Background: a drone's landing leg is a 30 mm tube with a 2 mm wall. It meets the flat underside of a frame corner at a slant, and this piece joins the two.

Requirements, from the point where the leg's axis meets the underside:
- The leg leans 15.6° from square to that face.
- The face ends about 1.5 mm past that point on the side of the lean; beyond its edge the socket's top is open to the air.
- Two M6 threads in the corner, 16 mm from the axis on the side opposite to the lean, 24 mm to either side of the plane of lean. Screws are M6 × 16, threads 10 mm deep.
- The tube's end stops 11 mm along the axis. An M5 bolt crosses it at 42 mm, in the plane of lean.
- Worst landing: 1.1 kN upward, with 85 N m of bending mostly across the plane of lean.
- The tube must come out for replacement.
- Wet with spray and fertiliser; 12,000 a year.

A slanted flange on a round barrel wastes most of a milled block, and 12,000 a year pays for a die. So the socket is die-cast in A380, machined at its seat, bore and holes, then painted.

The barrel is 36 mm across near the bolt and bored to 30.3 mm, which leaves a wall of about 2.9 mm. The full 85 N m on its 2,280 mm³ gives 37 MPa. It reaches 56 mm down the leg, past the bolt. A shoulder 11 mm in stops the tube's end. Behind it the core ends on a slant, and leaves a web 4 mm thick along the finished seat. A core right through would let the wet in: nearly half of its 25 mm opening in the seat would lie past the corner's edge, so spray and wash water would run into the leg.

The flange is 7 mm thick and widens to about 70 mm where the screws stand. Bending across the lean lifts one screw about the flange's far edge, some 60 mm away, so it pulls about 1.4 kN, easy for M6. A 1.5 mm fillet joins flange and barrel, and the barrel has 0.7° of draft.

CAD program (CadQuery, mm):

```python
"""Leg socket."""

import math
import cadquery as cq

CLEAR = {3: 3.4, 4: 4.5, 5: 5.5, 6: 6.6}


def slope(length, angle):
    return length * math.tan(math.radians(angle))


DRAFT = 1.5
STOCK = 0.3
CORNER_LOW = 432
LEG_D = 30
LEG_WALL = 2
LEG_SPLAY = 0.171
LEG_TOP_Y = 251
KNEE = (316, 139)
LEG_SOCKET_D, LEG_SOCKET_BORE, LEG_STOP, LEG_SOCKET_L, LEG_BOLT = 36, LEG_D + 0.3, 11, 56, 42
LEG_SCREWS, LEG_SEAT = [(16, 24), (16, -24)], 7
LEG_SOCKET_WEB = 4  # keeps water out of the leg where the seat reaches past the corner's edge


def leg_socket_seat():
    """The corner block's underside, tilted by the leg's angle to the vertical."""
    drop = CORNER_LOW - KNEE[1]
    tilt = math.atan2(math.hypot(drop * LEG_SPLAY, KNEE[0] - LEG_TOP_Y), drop)
    return cq.Plane(
        origin=(0, 0, 0),
        xDir=(math.cos(tilt), 0, -math.sin(tilt)),
        normal=(math.sin(tilt), 0, math.cos(tilt)),
    )


def above_seat(height):
    """A block that fills the space from a height above the seat upward."""
    return cq.Workplane(seat).workplane(offset=height).rect(200, 200).extrude(100)


def spun(profile):
    """Revolves a profile of (radius, z) about z."""
    return cq.Workplane("XZ").polyline(profile).close().revolve(360, (0, 0, 0), (0, 1, 0))


seat = leg_socket_seat()
r = LEG_SOCKET_D / 2
flank = lambda z: (r + slope(LEG_BOLT - 5 - z, 0.7), z)

# flange
corners = [(-r - 4, -14), (13, -37), (27.5, -28), (27.5, 28), (13, 37), (-r - 4, 14)]
outline = (
    cq.Sketch()
    .polygon([*corners, corners[0]])
    .vertices("<X").fillet(12).reset()
    .vertices("<Y or >Y").fillet(9).reset()
    .vertices(">X").fillet(8).reset()
)
flange = (
    cq.Workplane("XY", origin=(0, 0, -10))
    .placeSketch(outline)
    .extrude(30, taper=DRAFT)
    .cut(above_seat(LEG_SEAT))
)

# socket, with its seam to the flange rounded
barrel = spun([(0, -10), flank(-10), flank(LEG_SOCKET_L), (0, LEG_SOCKET_L)])
socket = (
    flange.union(barrel.rotate((0, 0, 0), (0, 0, 1), 180))
    .edges(cq.selectors.BoxSelector((-20, -20, -5), (20, 20, 20), boundingbox=True))
    .fillet(1.5)
    .intersect(above_seat(0))
)

# hollow below the leg's stop
core = spun([
    (0, -10),
    (LEG_D / 2 - LEG_WALL - 1, -10),
    (LEG_D / 2 - LEG_WALL - 0.2, LEG_STOP + STOCK),
    (0, LEG_STOP + STOCK),
]).intersect(above_seat(LEG_SOCKET_WEB))

# leg bore, cross bolt and seat screws
bore = cq.Workplane("XY", origin=(0, 0, LEG_STOP)).circle(LEG_SOCKET_BORE / 2).extrude(LEG_SOCKET_L)
bolt = cq.Workplane("YZ", origin=(-20, 0, LEG_BOLT)).circle(CLEAR[5] / 2).extrude(40)
screws = cq.Workplane(seat).pushPoints(LEG_SCREWS).circle(CLEAR[6] / 2).extrude(LEG_SEAT)

result = socket.cut(core).cut(bore).cut(bolt).cut(screws)
```
